The lid of a hot water bath is lifted by a bar across a round dish in its middle. Heights are from the flat ring around the dish, on which the bar is seated.

- The ring is flat between 97 and 109 mm diameter. The lid is 0.6 mm stainless steel 304.
- The dish narrows from 94 mm at the ring to 58 mm at its floor, 16.8 mm down.
- Fingertips need at least 10 mm between bar and floor.
- Nothing may stand higher than the lid's border, 5.7 mm above the ring.
- The lid with its bar weighs 5.6 N.
- It meets steam, washing and 70% ethanol, and must have no sharp edges under the fingers.
- One per bath, 3,000 baths a year.

Between the dish's floor and the lid's border there are only 22.5 mm for bar and fingers. I use 8 mm tube with a 0.8 mm wall, cut to 106 mm, with the last 10 mm at each end pressed flat. It is stainless steel 304 like the lid, so it can be spot welded and won't rust in steam.

The flats are at the tube's mid-height. The bar therefore rises 4.8 mm above the ring, 0.9 mm under the border, and hangs 3.2 mm below it, leaving 13.6 mm for gloved fingertips. With the flats level with the tube's top it would hang 6.4 mm below the ring and leave only 10.4 mm. With the flats at the tube's bottom it would stand 8 mm high, above the border.

Each flat is 12.1 mm wide, and nearly 5 mm of its length lies on the ring for the weld. The change from round to flat takes 9.6 mm, which avoids a sharp crease.

The flats are the weakest section. With fixed ends, 5.6 N x 96 mm / 8 is 67 N mm. Two loose 0.8 mm layers then see 26 MPa, which is low for this steel.

The bar can burn bare fingers. With the bath near 100 °C, the dish's floor and the bar's ends can be some 40 °C over the 55 °C that is the usual limit for a bare metal handle. The lid must therefore be lifted with heat-proof gloves, and the bath's instructions must say so. The 13.6 mm under the bar is enough for a 10 mm fingertip in a glove up to 1.8 mm thick. I ask the lid's designer for a hot-surface mark, 25 mm high, etched into the lid beside the dish.

CAD program (build123d, mm):

```python
"""Handle."""

from math import pi
from build123d import *

HANDLE_L, HANDLE_D, HANDLE_WALL, HANDLE_FLAT = 106, 8, 0.8, 10

flat_x, width = HANDLE_L / 2 - HANDLE_FLAT, pi * (HANDLE_D - HANDLE_WALL) / 2 + HANDLE_WALL
round_x = flat_x - 1.2 * HANDLE_D
with BuildPart() as handle:
    for wall, mode in ((0, Mode.ADD), (HANDLE_WALL - 0.02, Mode.SUBTRACT)):
        for x, w, h in ((round_x, HANDLE_D + 0.01, HANDLE_D), (flat_x, width, 2 * HANDLE_WALL)):
            with BuildSketch(Plane.YZ.offset(x)):
                with Locations((0, HANDLE_WALL)):  # flats at the tube's mid-height leave room for gloved fingertips
                    SlotOverall(w - 2 * wall, h - 2 * wall)
        loft(mode=mode)
    with BuildSketch(Plane.YZ.offset(flat_x)):
        with Locations((0, HANDLE_WALL)):
            SlotOverall(width, 2 * HANDLE_WALL)
    extrude(amount=HANDLE_FLAT)
    extrude(handle.faces().sort_by(Axis.X)[0], round_x)
    mirror(about=Plane.YZ)

result = handle.part
```
